Two upright plates, port and starboard, join the deck of a 19 kg underwater vehicle to its bottom and serve as its skids. Datum: x fore and aft from the middle, z up from the ground.

- Deck: z = 230 to 240, with slots 40.5 × 10.5 at x = ±40.
- Angles on the inner face: M5 at (±190,212) and (±182,48).
- Lifting thrusters: four M3 on a 19 mm square round (±116,214), screwed from outside; 36 N vertically, 52 mm inboard.
- Horizontal thrusters: 78 mm jets cross the plate at 45° in plan, round (±160,158).
- Lamp at the bow: M6 pivot bolt 232 ahead at z = 200; M6 locking screw 30 below it.
- Lamp lead, 6 mm with a 15.5 mm plug fitted, crosses near (0,220).

The crew carries the vehicle by these plates. Length up to 540. Sea water; fifty a year.

Skids get scraped on concrete, so I choose 10 mm HDPE, which has no coating to lose, routed in one set-up from the outside.

The plate is the same at both ends. It carries lamp holes fore and aft and uses only one pair, but one piece then serves port and starboard.

Two tenons, 40 mm long, enter the deck; round reliefs at their roots let the shoulders seat. A large window at each end passes the jets: at x = 160 it is open from z = 72 to 196, against a jet from 119 to 197, so nearly all gets through.

A 130 × 30 mm hand slot lies at z = 193. From it a 5 mm neck leads up to an 8 mm hole. The plug goes through the slot, and the soft lead is then pushed up into place.

A lifting thruster's 36 N × 52 mm is shared by M3 screws 19 mm apart: about 49 N each. The lamp's locking screw gets a threaded insert.

The model, in build123d:

```python
"""Side plate."""

from build123d import *

SIDES = (1, -1)  # the two ways from a middle
CLEAR = {2: 2.4, 2.5: 2.9, 3: 3.4, 4: 4.5, 5: 5.5, 6: 6.6, 8: 9}
SUNK_HEAD = 2.24  # ISO 10642: head across, in screw diameters
INSERT_WALL = 0.5
WELL_X = 116
PLATE = 10
DECK_TOP = 240
DECK_UNDER = DECK_TOP - PLATE
PAD_PITCH = 19
SIDE_OUTLINE = [(205, 0, 30), (230, 30, 30), (250, 150, 60), (250, DECK_UNDER, 5)]  # aft half: x, z, radius
SIDE_WINDOW = [(16, 72, 15), (204, 72, 25), (220, 158, 40), (196, 196, 25), (112, 196, 25), (84, 166, 20), (16, 166, 15)]  # a drive's stream passes its high end
HAND_SLOT, HAND_SLOT_Z = (130, 30), 193
LEAD_HOLE_Z, LEAD_HOLE_D, LEAD_NECK = 220, 8, 5  # keyholes, into which a lead is pushed with its plug on
TENON_X = 40
TENON_LONG = 40
RELIEF_R = 3.5
BOTTOM_TOP = 30
ANGLE_HOLE = 18
DECK_ANGLE_X, BOTTOM_ANGLE_X = 190, 182
LIFT_Z = 214
HINGE_X = -232
HINGE_Z = 200
QUADRANT_R = 30


def rounded(corners):
    """A polygon whose corners (x, y, radius) are rounded."""
    with BuildSketch() as sketch:
        with BuildLine():
            Polyline(*[c[:2] for c in corners], close=True)
        make_face()
        for x, y, radius in corners:
            if radius:
                fillet(sketch.vertices().sort_by_distance((x, y, 0))[0], radius)
    return sketch.sketch


def grid(centre, pitch):
    return [(centre[0] + i * pitch[0] / 2, centre[1] + j * pitch[1] / 2) for i in (-1, 1) for j in SIDES]


def sunk_hole(d, depth):
    """Clearance and countersink for an ISO 10642 screw, down from the current places."""
    CounterSinkHole(CLEAR[d] / 2, SUNK_HEAD * d / 2, depth, counter_sink_angle=90)


SIDE_PAD_HOLES = [p for x in (-WELL_X, WELL_X) for p in grid((x, LIFT_Z), (PAD_PITCH, PAD_PITCH))]
SIDE_HINGE_HOLES, SIDE_QUADRANT_HOLES = ([(s * HINGE_X, z) for s in SIDES] for z in (HINGE_Z, HINGE_Z - QUADRANT_R))
SIDE_ANGLE_HOLES = [(s * x, z) for x, z in ((DECK_ANGLE_X, DECK_UNDER - ANGLE_HOLE), (BOTTOM_ANGLE_X, BOTTOM_TOP + ANGLE_HOLE)) for s in (-1, 1)]


def keyhole(reach, thick):
    """A way for a lead, whose neck opens toward +x."""
    with BuildPart() as tool:
        with BuildSketch():
            Circle(LEAD_HOLE_D / 2)
            Rectangle(reach, LEAD_NECK, align=(Align.MIN, Align.CENTER))
        extrude(amount=thick)
    return tool.part


def side_sketch():
    """A side plate, lying flat with its outside up: y is the vehicle's z. Both ends are alike, so one plate serves both sides."""
    with BuildSketch() as sketch:
        add(rounded(SIDE_OUTLINE + [(-x, z, r) for x, z, r in SIDE_OUTLINE[::-1]]))
        with Locations(*[(s * TENON_X, DECK_UNDER) for s in SIDES]):
            Rectangle(TENON_LONG, 2 * PLATE)
            with GridLocations(TENON_LONG + 2 * RELIEF_R, 0, 2, 1):
                Circle(RELIEF_R, mode=Mode.SUBTRACT)
        add(rounded(SIDE_WINDOW), mode=Mode.SUBTRACT)
        add(rounded([(-x, z, r) for x, z, r in SIDE_WINDOW[::-1]]), mode=Mode.SUBTRACT)
        with Locations((0, HAND_SLOT_Z)):
            SlotOverall(*HAND_SLOT, mode=Mode.SUBTRACT)
    return sketch.sketch


with BuildPart() as part:
    extrude(side_sketch(), amount=PLATE)
    with Locations(*[(x, z, PLATE) for x, z in SIDE_PAD_HOLES]):
        sunk_hole(3, PLATE)
    with Locations(*[(x, z, PLATE) for x, z in SIDE_ANGLE_HOLES]):
        sunk_hole(5, PLATE)
    with Locations(*SIDE_HINGE_HOLES):
        Hole(CLEAR[6] / 2)
    with Locations(*SIDE_QUADRANT_HOLES):
        Hole(6 / 2 + INSERT_WALL)
    with Locations(Location((0, LEAD_HOLE_Z), -90)):
        add(keyhole(LEAD_HOLE_Z - HAND_SLOT_Z, PLATE), mode=Mode.SUBTRACT)

result = part.part
```
